A 6205 bearing, 52 mm outside and 15 wide, has to stay tight in the aluminium end flange of a servo motor from cold up to 90 °C, under a radial load of up to 2,430 N, and this sleeve goes between the two. Measured from the flange's inner shoulder, against which both bearing and sleeve stand, the flange's hub is 14.5 mm long and can be bored to 60 mm at most; a DIN 472 ring for a 52 mm bore, 2 mm thick, must hold the bearing from behind, and a rotating ring passes at 21 mm. The yearly need is 5,000.

Steel grows as the bearing does, so a steel sleeve spares the bearing's seat most of what it would lose in bare aluminium when hot. The looser joint moves outward to the aluminium, where more interference can be given. I use C45 tube, turned and then ground outside and in the bore.

The outside is 58.09 mm for a 58 mm hub bore. Over 70 K the aluminium gains about 58 × 10.5e-6 × 70 = 0.043 mm on the steel, so nearly 0.05 mm of grip is left. The bore is ground to 51.99 mm once the sleeve is in the hub, because pressing closes it. That gives the bearing a light press, and the wall is 3 mm.

That press of 0.01 mm does not last to 90 °C. The hub is 66 mm outside, and as its grip falls by 0.043 mm, the sleeve's bore springs open by about 0.28 × 0.043 = 0.012 mm, which by itself would leave the bearing 0.002 mm loose. A tighter press would eat up the bearing's clearance when cold, so I also bond the outer ring into the sleeve, with a retaining compound that is rated for at least 120 °C and still holds 10 MPa at 90 °C. Even with no press to start from, the bond has only to stretch the outer ring, about 3.5 mm thick, by those 0.012 mm, which takes 2 × 206,000 × 3.5 × 0.012 / 52² = 6.4 MPa at most. The compound goes on the degreased bore as a thin film, so that none creeps in among the balls, and a worn bearing comes out only with heat.

The ring's groove, 55 mm across and 2.15 wide, starts 15 mm from the front, directly behind the bearing. That is beyond the end of the hub, so the sleeve is 19.5 mm long and stands out of it. It still clears the rotating ring by 1.5 mm. Chamfers of 0.5 mm lead both presses.

The part in CadQuery (millimetres):

```python
"""Front liner. Steel grows as the bearing does, so the seat loses little when hot; the bearing is bonded in to make up for that."""

import cadquery as cq

LEAD_IN = 0.5
FRONT_BEARING = (25, 52, 15, 33.6)
BORE_RING = (55, 2, 2.15, 4.2)  # groove diameter, thickness, groove width, radial width
FRONT_LINER_D, FRONT_LINER_L, FRONT_LINER_GRIP, FRONT_SEAT_GRIP = 58, 19.5, 0.09, 0.01  # 0.05 of the grip is left at 90 C; the bearing's seat is M6


def ring_section(bore, outside, length, chamfer=LEAD_IN):
    a, b, c = bore / 2, outside / 2, chamfer
    return [(a + c, 0), (b - c, 0), (b, c), (b, length - c), (b - c, length), (a + c, length), (a, length - c), (a, c)]


def groove_section(groove, open_to):
    floor, z0, z1 = groove
    return [(floor, z0), (open_to, z0), (open_to, z1), (floor, z1)]


def revolved(corners):
    """A half section, turned about the Z axis."""
    return cq.Workplane("XZ").polyline(corners).close().revolve(360, (0, 0, 0), (0, 1, 0))


FRONT_LINER_BORE = FRONT_BEARING[1] - FRONT_SEAT_GRIP
BORE_RING_GROOVE = (BORE_RING[0] / 2, FRONT_BEARING[2], FRONT_BEARING[2] + BORE_RING[2])

liner = revolved(ring_section(FRONT_LINER_BORE, FRONT_LINER_D + FRONT_LINER_GRIP, FRONT_LINER_L))
liner = liner.cut(revolved(groove_section(BORE_RING_GROOVE, FRONT_LINER_BORE / 2 - 1)))

result = liner
```
